For neck treatment, a head carriage slides along a rail that hangs from the table's winch stand at one end and rests on a cushion at the other. Staff lift the whole thing on and off by hand. 300 a year.

Datum is the M10 cross bolt that the rail hangs on. A 14 mm round foot bar is screwed underneath at 540 mm, with two M5 screws 26 mm either side of the centre line, their 8.5 mm heads on top. The carriage is 275 mm long. Its plastic runners stand 96.6 mm apart, each with a tongue 5.6 mm high that reaches 4.8 mm inwards. The carriage plate passes 12 mm above the bolt's axis.

It needs 90 mm of travel, with a stop at both ends. The pull is 200 N, and 300 N at most.

The same groove is needed along the whole length on both edges, which points to an extrusion: 6063-T6 aluminium, 96 x 22 mm, sawn to 575 mm.

Each edge has a groove 6 mm high and 6 mm deep. The runners' tongues slide in it with 0.4 mm of play in height and can't lift out. A closed chamber, 38 x 12 mm, takes out 0.7 kg, which counts in a piece lifted by hand. It ends 19 mm from the centre line, so the screws at 26 mm pass through solid metal. The top face also has two shallow notches.

The top is 11 mm above the bolt, 1 mm under the carriage plate, so any screw head on it is a stop. The foot bar's screws stop the carriage at one end. An M5 thread 166.5 mm from the bolt takes a screw for the other, which leaves 90 mm of travel.

A 10.3 mm cross hole takes the bolt. Anodising, 15 µm, gives the runners a hard surface.

The part in CadQuery (millimetres):

```python
"""Neck track."""

import cadquery as cq

SIDES = (1, -1)  # either side of the centre line
TRACK_W = 96
TRACK_H = 22
TRACK_Y = (-555, 20)
FOOT_BAR_Y = -540
TRACK_SCREW_X = 26
NECK_TRAVEL = 90
SLIDER_L = 275
SLIDER_Y = FOOT_BAR_Y + 4.25


def mirrored(half):
    return half + [(-u, v) for u, v in reversed(half)]


def track_section():
    w, h = TRACK_W / 2, TRACK_H / 2
    return mirrored([(w, -h), (w, -3), (w - 6, -3), (w - 6, 3), (w, 3), (w, h), (19, h), (17, h - 4), (13, h - 4), (11, h)]), mirrored([(19, 3 - h), (19, 4)])


TRACK_STOP = SLIDER_Y + SLIDER_L + NECK_TRAVEL + 4.25

outer, inner = track_section()
track = (
    cq.Workplane("XZ", origin=(0, TRACK_Y[1], 0))
    .polyline(outer).close()
    .polyline(inner).close()
    .extrude(TRACK_Y[1] - TRACK_Y[0])
)

cross_hole = cq.Workplane("YZ").circle(10.3 / 2).extrude(TRACK_W, both=True)
stop_hole = (
    cq.Workplane("XY")
    .center(TRACK_SCREW_X, TRACK_STOP)
    .circle(5 / 2)
    .extrude(TRACK_H, both=True)
)
foot_bar_holes = (
    cq.Workplane("XY")
    .pushPoints([(s * TRACK_SCREW_X, FOOT_BAR_Y) for s in SIDES])
    .circle(5.5 / 2)
    .extrude(TRACK_H, both=True)
)

result = track.cut(cross_hole).cut(stop_hole).cut(foot_bar_holes)
```
